Each vacuum chuck of our wafer grinder turns on an upright shaft, at up to 600 rpm. Depths run from its top face, under the chuck base. The base has a 50 mm recess, 6.5 mm deep, and six M6 screws on an 80 mm circle. A splash ring of 96.08 mm bore surrounds the top 13 mm. A 58 mm lip seal sits at 20 to 28, with a V-ring above it. Two 50 mm bearings sit at 31 to 47 and 127 to 143, a spacer between. Next come a pulley hub of 45 mm bore, down to 188, its 14 mm key, 32 long, centred at 164; an M40 x 1.5 lock nut; and an M16 x 1.5 rotary union at 200. Vacuum and water pass through. Grinding presses 300 N down, up to 100 mm off axis; the belt pulls 350 N at 190. Make 90 a year.

The shaft must carry a wet chuck true and bring vacuum through its middle. I turn it from 420 stainless, which stands the water and can be hardened where the seal rubs. That 58 mm track is ground together with the bearing seats, and its lower end is the shoulder against which the nut clamps pulley, inner rings and spacer.

The cut and the belt load the lower bearing most: 300 x 100 / 96 + 350 x 151 / 96 = 860 N. The seats measure 50.01 mm. Between them 68 mm is relieved to 49 mm and needs no grinding.

A 10 mm hole runs right through, opened and tapped over the last 20 mm for the union. The keyway starts where that thread ends, which leaves 12 mm of steel between its floor and the hole. A 96 mm flange, 13 mm thick, takes the base's screws, and a 49.97 mm spigot centres the base.

The part in CadQuery (millimetres):

```python
"""Chuck shaft, upright as it runs. z = 0 is the top of the chuck; the flange's top face, from which the depths run, lies at z = -47."""

import cadquery as cq

EDGE = (0.5, 0.5)
BEVEL = (1, 1)
LEAD = (0.7, 1.5)
BASE_PCD = 80
BASE_UNDER = -47
SKIRT_UNDER = -60
SHAFT_END = -247
CHUCK_SPIGOT = 50
SHAFT_BORE = 10
UNION_THREAD = 16
UNION_DEPTH = 20
CHUCK_BEARINGS = (-94, -190)
CHUCK_BEARING_H = 16
SHAFT_FLANGE = 96
KEY_Z, KEY_L, KEY_FLOOR, PULLEY_KEY = -211, 32, 17, (14, 26.3)  # DIN 6885 14 x 9
CHUCK_NUT_Z = -235

CHUCK_JOURNAL = 50.01
SEAL_TRACK = 58
PULLEY_BORE = 45
CHUCK_SHOULDERS = (CHUCK_BEARINGS[1] + CHUCK_BEARING_H, CHUCK_BEARINGS[0])

PULLEY_SEAT = PULLEY_BORE - 0.03
SPIGOT = CHUCK_SPIGOT - 0.03
PULLEY_START = CHUCK_NUT_Z + 3
JOURNAL_START = CHUCK_BEARINGS[1] + 1
SEAL_START = CHUCK_BEARINGS[0] + CHUCK_BEARING_H
SPIGOT_END = BASE_UNDER + 6

# The turned outside as (diameter, z), rising from the shaft's end
CHUCK_SHAFT_OUTSIDE = [
    (0, SHAFT_END),
    # nut thread and its relief
    (40 - 2 * BEVEL[0], SHAFT_END),
    (40, SHAFT_END + BEVEL[1]),
    (40, CHUCK_NUT_Z),
    (37.8, CHUCK_NUT_Z),
    (37.8, PULLEY_START),
    # pulley seat
    (PULLEY_SEAT - 2 * EDGE[0], PULLEY_START),
    (PULLEY_SEAT, PULLEY_START + EDGE[1]),
    (PULLEY_SEAT, JOURNAL_START),
    # bearing journals, relieved between the bearings
    (CHUCK_JOURNAL - 2 * LEAD[0], JOURNAL_START),
    (CHUCK_JOURNAL, JOURNAL_START + LEAD[1]),
    (CHUCK_JOURNAL, CHUCK_SHOULDERS[0] + 6),
    (49, CHUCK_SHOULDERS[0] + 6),
    (49, CHUCK_SHOULDERS[1] - 6),
    (CHUCK_JOURNAL, CHUCK_SHOULDERS[1] - 6),
    (CHUCK_JOURNAL, SEAL_START),
    # seal track
    (SEAL_TRACK - 2 * LEAD[0], SEAL_START),
    (SEAL_TRACK, SEAL_START + LEAD[1]),
    (SEAL_TRACK, SKIRT_UNDER),
    # flange
    (SHAFT_FLANGE - 2 * EDGE[0], SKIRT_UNDER),
    (SHAFT_FLANGE, SKIRT_UNDER + EDGE[1]),
    (SHAFT_FLANGE, BASE_UNDER - EDGE[1]),
    (SHAFT_FLANGE - 2 * EDGE[0], BASE_UNDER),
    # chuck spigot
    (SPIGOT, BASE_UNDER),
    (SPIGOT, SPIGOT_END - EDGE[1]),
    (SPIGOT - 2 * EDGE[0], SPIGOT_END),
    (0, SPIGOT_END),
]

shaft = (
    cq.Workplane("XZ")
    .polyline([(d / 2, z) for d, z in CHUCK_SHAFT_OUTSIDE])
    .close()
    .revolve(360, (0, 0, 0), (0, 1, 0))
)

# Through bore, opened at the lower end for the union
shaft = (
    shaft.faces("<Z")
    .workplane(origin=(0, 0, SHAFT_END))
    .cboreHole(SHAFT_BORE, UNION_THREAD, UNION_DEPTH)
)

# Base screws through the flange
screws = (
    cq.Workplane("XY", origin=(0, 0, SKIRT_UNDER))
    .polarArray(BASE_PCD / 2, 0, 360, 6)
    .circle(6 / 2)
    .extrude(BASE_UNDER - SKIRT_UNDER)
)
shaft = shaft.cut(screws)

# Pulley keyway
keyway = (
    cq.Workplane("YZ", origin=(KEY_FLOOR, 0, KEY_Z))
    .slot2D(KEY_L, PULLEY_KEY[0], 90)
    .extrude(PULLEY_BORE - KEY_FLOOR)
)
shaft = shaft.cut(keyway)

result = shaft
```
